Six equal struts join three motor cranks to a moving probe head. They work in pairs 30 mm apart, and a difference in length tilts the probe.

Each strut carries a bought ball link at both ends. The distance from ball centre to ball centre must be 90 mm. A link measures 28 mm from its ball's centre to its end face, and has an M3 thread that begins at that face and runs 12 mm deep. Two small springs tie each pair together, one near each end, 4 mm in from the link's face. Their hooks are 0.35 mm wire, 3.65 mm inside, and pull with about 1.5 N. The struts skew up to 34° as they move, so the hooks must swivel without wandering along.

A stalled motor puts up to 20 N along one strut. Gel and damp reach it. Build 180 a year.

Length matters more than strength here. I turn the rod from 303 stainless bar, which cuts cleanly and stands gel. The body is 90 − 2 × 28 = 34 mm between shoulders. The links screw up hard against the shoulders, so the lathe sets the length and nobody adjusts it.

The body is 4.5 mm across, which leaves a shoulder round the M3 thread. Each stud is 9 mm long, short of the link's 12 mm, so it cannot bottom first. A relief 2.3 mm across and 1.1 mm long lets the thread run out before the shoulder. It is the thinnest section: 20 N over 4.2 mm² is 5 MPa. The tie springs add more by bending: 1.5 N at 28 mm from the ball is 42 N mm, or 35 MPa there, and much the same at the roots of the hook grooves. That makes 40 MPa, a sixth of the 240 or so at which 303 yields.

The hooks sit in shallow vee grooves, 5 mm wide and 2.4 mm across at the root, centred 4 mm from each shoulder. The flanks rise 23°, and up to that skew the vee draws a hook to its root and lets it swivel. Nearer 34° the pull can start the hook up a flank, but its legs, 3.65 mm apart, catch there within about 0.3 mm, so it stays in the groove. Both ends are alike, so the rod fits either way round.

CAD program (FreeCAD, mm):

```python
"""Rod. Shoulders set the length; the grooves take the hooks of the tie springs."""

import FreeCAD as App
import Part
from FreeCAD import Vector

ROD_L = 90
LINK_END = 28
ROD_D, ROD_THREAD, ROD_STUD, ROD_RELIEF_D, ROD_RELIEF_L = 4.5, 3, 9, 2.3, 1.1
ROD_BODY = ROD_L - 2 * LINK_END
HOOK_AT, HOOK_GROOVE_D, HOOK_GROOVE_W = 4, 2.4, 5  # shallow vees, in whose roots the hooks pivot as the rods skew

end = ROD_BODY / 2
groove = [end - HOOK_AT + s * HOOK_GROOVE_W / 2 for s in (-1, 1)]
half = [(ROD_D, groove[0]), (HOOK_GROOVE_D, end - HOOK_AT), (ROD_D, groove[1]), (ROD_D, end), (ROD_RELIEF_D, end), (ROD_RELIEF_D, end + ROD_RELIEF_L),
        (ROD_THREAD, end + ROD_RELIEF_L), (ROD_THREAD, end + ROD_STUD - 0.4), (ROD_THREAD - 0.8, end + ROD_STUD), (0, end + ROD_STUD)]
points = [Vector(d / 2, 0, -z) for d, z in half[::-1]] + [Vector(d / 2, 0, z) for d, z in half]
profile = Part.Face(Part.makePolygon(points + points[:1]))
rod = profile.revolve(Vector(0, 0, 0), Vector(0, 0, 1), 360)

result = rod
Part.show(result)
```
